Two ball bearings carry the main shaft of a rotating wafer stage. A nut behind the rear one clamps both inner rings against a shoulder on the shaft. We need the piece that passes this clamping force from one inner ring to the other.

The shaft is 50 mm across. The inner rings measure 59.6 mm outside. The outer rings sit in a housing, on both sides of a fixed shoulder that is 24 mm long and has a 72 mm bore. The bearings should run without extra load from the clamping.

This piece turns with the shaft at 20 rpm, in air. When the stage is tilted face up, the turning parts' weight of about 80 kg also acts along the shaft. Ten a year.

What matters here is length. The housing holds the outer rings 24 mm apart, so the spacer is 24 mm long too, and is faced to the measured length of that shoulder. A shorter one would let the nut draw the inner rings together and load the balls; a longer one would force them apart.

It is a plain sleeve of 304, turned and parted from tube.
- **Bore:** 50.1 mm, so it slides over the 50 mm shaft and the rings alone locate on it.
- **Outside:** 57 mm. It stays within the inner rings' 59.6 mm, so it can't rub on the rest of the bearing, and clears the housing's bore by 7.5 mm all round.

The end faces have 580 mm² each and carry only the nut's clamping. With the stage face up, the weight passes from the shaft's shoulder straight into the front bearing.

CAD program (FreeCAD, mm):

```python
"""Main spacer."""

import FreeCAD as App
import Part
from FreeCAD import Vector

BEARINGS = {  # bore, outside, width, over the inner ring
    "6008": (40, 68, 15, 49), "6010": (50, 80, 16, 59.6),
    "6016": (80, 125, 22, 94.4), "6203": (17, 40, 12, 24.4), "6805": (25, 37, 7, 28.8),
}
MAIN_BEARING_ZS = (-162, -202)


def ring(outside, bore, a, b):
    base = Vector(0, 0, a)
    return Part.makeCylinder(outside / 2, b - a, base).cut(
        Part.makeCylinder(bore / 2, b - a, base))


outside = 57
bore = 50.1
length = MAIN_BEARING_ZS[0] - MAIN_BEARING_ZS[1] - BEARINGS["6010"][2]

result = ring(outside, bore, 0, length)
Part.show(result)
```
